In a double pendulum, this short arm joins the lower pivot's hub to the bracket of the upper pivot. Both have a 6 mm socket, 9.2 mm deep; the sockets face each other in line, mouths 59 mm apart. In the hub, two M2.5 screws come in from the front, 2.25 and 7.75 mm from the mouth. In the bracket, two M3 set screws come from behind, 2.75 and 7.25 mm from the mouth. The arm carries 0.17 kg, 95 mm from the hub's mouth, and whirling pulls on it with about 8 N. The upper pivot's axis must stay parallel to the lower one's, and a slightly loosened screw must not let the arm fly out. Make it for 300 rigs a year, handled by students.

The sockets call for a 6 mm bar, and it is ample: held level, 1.7 N × 95 mm / 21 mm³ gives 8 MPa. It is turned from 304, which needs no coating where students touch it.

The bar is 77.4 mm long, 59 mm between mouths plus 9.2 mm in each socket. The last 9.2 mm at each end is turned to 5.97 mm to slide in. Each end has two milled flats, one per screw, from 0.8 to 4.4 mm and from 5.6 to 9.2 mm beyond the mouth. They stop the arm from turning. The 1.2 mm land between them keeps the full round section, so if a screw loosens a little, the land catches on the one nearest the mouth and the arm stays in.

The flats at the two ends face opposite ways, since one pair of screws comes from the front and the other from behind. That also sets the two pivots' axes parallel.

The model, in CadQuery:

```python
"""Link."""

import cadquery as cq

LEAD_IN = 0.3
LINK_SPAN = 100
ROD_D = 6
HUB_W = 10
SOCKET_L, ROD_FIT, ROD_FLAT, ROD_FLAT_L, ROD_LAND = 9.2, 0.03, 0.5, 3.6, 1.2  # a flat for each screw; the land between them keeps a loose bar in
LAND_AT = SOCKET_L - ROD_FLAT_L - ROD_LAND / 2
HEAD_DROP = 36
LINK_L = LINK_SPAN - HEAD_DROP - HUB_W / 2


def row(count, pitch):
    return [(k - (count - 1) / 2) * pitch for k in range(count)]


LINK_ENDS = [(0, -1, -1), (LINK_L, 1, 1)]
length = LINK_L
ends = LINK_ENDS

bar = cq.Workplane("XY").circle(ROD_D / 2).extrude(length)
for z, way, _ in ends:
    bar = bar.union(
        cq.Workplane("XY", origin=(0, 0, z)).circle((ROD_D - ROD_FIT) / 2).extrude(way * SOCKET_L)
    )
bar = bar.faces("<Z or >Z").edges().chamfer(LEAD_IN)
for z, way, side in ends:
    for u in row(2, ROD_FLAT_L + ROD_LAND):
        bar = bar.cut(
            cq.Workplane("XY")
            .box(ROD_D, ROD_D, ROD_FLAT_L)
            .translate((0, side * (ROD_D - ROD_FLAT), z + way * (LAND_AT + u)))
        )

result = bar
```
